On a drone's deck, beside a vibrating engine and in drizzle, this part covers a potted ignition unit of 43.4 × 19.4 × 57.4 mm, whose leads come in from beneath, two through a hole in the deck and three over the deck, and it steadies the coolant filler neck next door. It stands on four M3 pillars 12 mm above the deck at (±15, ±20) mm from the unit's upright axis. The neck is 28 mm across with its axis at (−49.1, −7.1), and is free to be held from 64 to 75 mm above the pillars; a separate half-ring closes round its far side with M3 screws 21 mm either side of that axis, and 100 drones are built a year. The engine's muffler and a 20 mm exhaust outlet pipe lie off the unit's +x end, with their axes 60 mm above the pillars; the pipe's open end is at (34.7, −23.9).

A hood and an arm reaching sideways to a ring would be two or three pieces if cut or folded. Sintered in PA12 they are one, with no tooling and no supports, which suits 100 a year. Nylon also insulates the ignition and stands up to petrol.

The hood is 48 × 24 × 74 mm outside with 2 mm walls, closed on top and open below. The unit is bonded up under the roof, so rain runs off and the leads have room to bend in from beneath. Feet 3 mm thick stick out at both sides over the pillars.

Bare aluminium foil tape shields the hood from the exhaust: the outlet pipe passes 7.5 mm from one corner and the muffler 14 mm from the next, and PA12 melts near 185 °C and creeps well below that. A sooty exhaust skin, taken at 300 °C, radiates 6.1 kW/m², of which up to two thirds, 4.1 kW/m², reaches the nearest wall. Black nylon would take in nine tenths of this and, shedding some 30 W/m² per kelvin, run 120 K above the air: 160 °C on a day of 40 °C. Clean foil takes in a tenth and, shedding 20 W/m² per kelvin, runs 20 K above it, at 60 °C. The tape covers that end, both its corners and both long sides outside, from the feet to the roof, as the +y side also faces the muffler and the −y side the pipe's open end. Soot must be wiped off it, and dull tape renewed, for blackened foil no longer reflects. The sum leaves out air that the pipe heats and the unit's own heat, up to 8 W, so before the hood is used, a full-power run on the ground must show that the wall stays below 80 °C.

Near the top, 68.5 mm up, a 5 mm thick arm runs out to the neck and ends in half a ring. It is bored 28.6 mm, so 0.3 mm all round lets the neck sit where its own joint puts it. The arm widens from about 20 mm at the hood to 34 mm at the ring. Two ears, 4 mm thick, take the screws of the other half.

The model, in build123d:

```python
"""Ignition housing. A hood over the ignition unit, with half of the ring that steadies the reservoir's neck."""

from math import atan2, cos, degrees, hypot, radians, sin, sqrt
from build123d import *

CLEAR = {2: 2.4, 3: 3.4, 4: 4.5, 5: 5.5}
PLATE = 3
RESERVOIR_AT = (-101, -191)
RESERVOIR_D = 28
RESERVOIR_H = 76
IGNITION_AT, IGNITION_TURN, IGNITION_SIZE, IGNITION_WALL, IGNITION_LIFT = (-68, -154), 40, (48, 24, 74), 2, 12
IGNITION_EARS = [(x, y) for x in (-15, 15) for y in (-20, 20)]
STEADY_H, STEADY_EAR, STEADY_SCREW_Y = 5, (4, 8), 21


def turned(x, y, angle):
    """The point (x, y) turned about the origin."""
    c, s = cos(radians(angle)), sin(radians(angle))
    return x * c - y * s, x * s + y * c


def shifted(at, points, angle=0):
    return [(at[0] + u, at[1] + v) for u, v in (turned(x, y, angle) for x, y in points)]


def hull(a, b, ra, rb):
    """Two circles and the tangents between them."""
    way = degrees(atan2(b[1] - a[1], b[0] - a[0]))
    lean = degrees(atan2(sqrt(hypot(b[0] - a[0], b[1] - a[1]) ** 2 - (ra - rb) ** 2), ra - rb))
    rim = lambda centre, r, angle: shifted(centre, [(r, 0)], way + angle)[0]
    with BuildSketch(mode=Mode.PRIVATE) as sketch:
        with BuildLine():
            ThreePointArc(rim(a, ra, lean), rim(a, ra, 180), rim(a, ra, -lean))
            Line(rim(a, ra, -lean), rim(b, rb, -lean))
            ThreePointArc(rim(b, rb, -lean), rim(b, rb, 0), rim(b, rb, lean))
            Line(rim(b, rb, lean), rim(a, ra, lean))
        make_face()
    return sketch.sketch


STEADY_AT = turned(RESERVOIR_AT[0] - IGNITION_AT[0], RESERVOIR_AT[1] - IGNITION_AT[1], -IGNITION_TURN)
STEADY_Z = RESERVOIR_H - IGNITION_LIFT + 2 + STEADY_H / 2


def make_neck_clamp():
    """Half a ring about the reservoir's neck, toward -x, with an ear at each end."""
    thick, high = STEADY_EAR
    with BuildPart() as clamp:
        Cylinder(RESERVOIR_D / 2 + 3, STEADY_H)
        Box(2 * thick, 2 * STEADY_SCREW_Y + high, high)
        split(bisect_by=Plane.YZ, keep=Keep.BOTTOM)
        Hole(RESERVOIR_D / 2 + 0.3)
        with Locations((0, -STEADY_SCREW_Y), (0, STEADY_SCREW_Y)):
            Cylinder(CLEAR[3] / 2, 2 * thick, rotation=(0, 90, 0), mode=Mode.SUBTRACT)
    return clamp.part


# bare aluminium foil tape covers the +x end and both long sides, against the exhaust's heat
length, width, height = IGNITION_SIZE
with BuildPart() as hood:
    with BuildSketch():
        RectangleRounded(length, width, 4)
    extrude(amount=height)
    fillet(hood.edges().group_by(Axis.Z)[-1], 2)
    with BuildSketch():
        with Locations(*{(x, 0) for x, _ in IGNITION_EARS}):
            SlotCenterToCenter(2 * IGNITION_EARS[-1][1], 12, rotation=90)
        with Locations(*IGNITION_EARS):
            Circle(CLEAR[3] / 2, mode=Mode.SUBTRACT)
    extrude(amount=PLATE)
    with BuildSketch(Plane.XY.offset(STEADY_Z)):
        add(hull(STEADY_AT, (6 - length / 2, 0), RESERVOIR_D / 2 + 3, 8))
        with Locations(STEADY_AT):
            Circle(RESERVOIR_D / 2 + 0.3, mode=Mode.SUBTRACT)
            Rectangle(RESERVOIR_D, 2 * RESERVOIR_D, align=(Align.MAX, Align.CENTER), mode=Mode.SUBTRACT)
    extrude(amount=STEADY_H / 2, both=True)
    with Locations(Location((*STEADY_AT, STEADY_Z), (0, 0, 180))):
        add(make_neck_clamp())
    with BuildSketch():
        RectangleRounded(length - 2 * IGNITION_WALL, width - 2 * IGNITION_WALL, 2)
    extrude(amount=height - IGNITION_WALL, mode=Mode.SUBTRACT)

result = hood.part
```
